This piece closes an open container on a robot's deck and holds a microplate above it, where a gripper and eight pipetting nozzles work.

Measured from the container's rim:

- Rim: 134 x 94 mm outside, 7 mm corners, wall 2 mm. The piece lifts off by hand and must not slide.
- The plate rests 19 mm above the rim. It is 127.76 x 85.48 mm; its corners may be sharp.
- A gripper sets the plate down from above. It holds the long sides, up to 20 mm either side of their middle.
- Plan no larger than 145 x 104 mm, because of neighbouring places.
- Load: 120 N downward while tips are seated.
- Number needed: 120 a year.

The plate has to come back to the same spot every time, so I mill the nest from 6061 and anodise it black. It measures 140 x 100 mm.

Underneath, a recess of 134.25 x 94.25 mm, 3 mm deep, laps over the rim with 0.25 mm of play. The body is 22 mm thick to reach the plate's height. Solid, that would weigh 0.83 kg, so a hollow of 126 x 86 mm, 18 deep, takes out about 0.5 kg. The 4 mm roof that remains is stiff enough: as a strip 126 wide across 86 mm, it bends 0.03 mm under 120 N.

On top, four corner angles 13 mm high form a pocket of 128.2 x 85.9 mm, about 0.2 mm clear on each side. A 1.5 mm chamfer leads the plate in, and relieved corners accept sharp ones. The angles run only 20 mm from each corner, so 100 mm of each long side stays open for the gripper.

The model, in OpenSCAD:

```openscad
// Tub nest. The tub is the container; z = 0 is the nest's lower edge, 3 mm below the tub's rim.

$fn = 96;

POCKET = [128.2, 85.9];  // takes an ANSI/SLAS 1 microplate; its corners are relieved for the standard's sharpest
POCKET_R = 3.3;
NEST = [140, 100];
NEST_GUIDE = 13;
GUIDE_L = 20;
GUIDE_BEVEL = 1.5;
TUB = [134, 94, 44];
TUB_NEST_T = 22;
TUB_LAP = 3;
TUB_PLAY = 0.25;
BOTH = [-1, 1];
eps = 0.01;


function grid(wide, high) = [for (u = BOTH, v = BOTH) [u * wide / 2, v * high / 2]];


module rounded_rectangle(wide, high, r) {
    offset(r = r) square([wide - 2 * r, high - 2 * r], center = true);
}


// A microplate's pocket; the arc in each corner passes through the sharp corner.
// The walls lean outward by flare over the height.
module plate_pocket(size, high, flare = 0) {
    hull()
        for (p = grid(size.x - 2 * POCKET_R, size.y - 2 * POCKET_R))
            translate(p) cylinder(h = high, r1 = POCKET_R, r2 = POCKET_R + flare);
    for (p = grid(size.x - sqrt(2) * POCKET_R, size.y - sqrt(2) * POCKET_R))
        translate(p) cylinder(h = high, r1 = POCKET_R, r2 = POCKET_R + flare);
}


// Four angles round a microplate's pocket, with a lead-in; they root eps deep in the floor.
module corner_guides(floor, high = NEST_GUIDE) {
    difference() {
        translate([0, 0, floor - eps])
            linear_extrude(high + eps) rounded_rectangle(NEST.x, NEST.y, 2);
        translate([0, 0, floor - 1]) plate_pocket(POCKET, high + 2);
        translate([0, 0, floor + high - GUIDE_BEVEL])
            plate_pocket(POCKET, GUIDE_BEVEL + eps, GUIDE_BEVEL + eps);
        translate([0, 0, floor + high / 2]) {
            cube([NEST.x - 2 * GUIDE_L, NEST.y + 2, high + 2], center = true);
            cube([NEST.x + 2, NEST.y - 2 * GUIDE_L, high + 2], center = true);
        }
    }
}


module nest() {
    difference() {
        union() {
            linear_extrude(TUB_NEST_T) rounded_rectangle(NEST.x, NEST.y, 2);
            corner_guides(TUB_NEST_T);
        }
        // laps over the tub's rim
        translate([0, 0, -eps])
            linear_extrude(TUB_LAP + eps)
                rounded_rectangle(TUB.x + TUB_PLAY, TUB.y + TUB_PLAY, 7);
        translate([0, 0, -eps])
            linear_extrude(TUB_NEST_T - 4 + eps)
                rounded_rectangle(TUB.x - 8, TUB.y - 8, 7);
    }
}


nest();
```
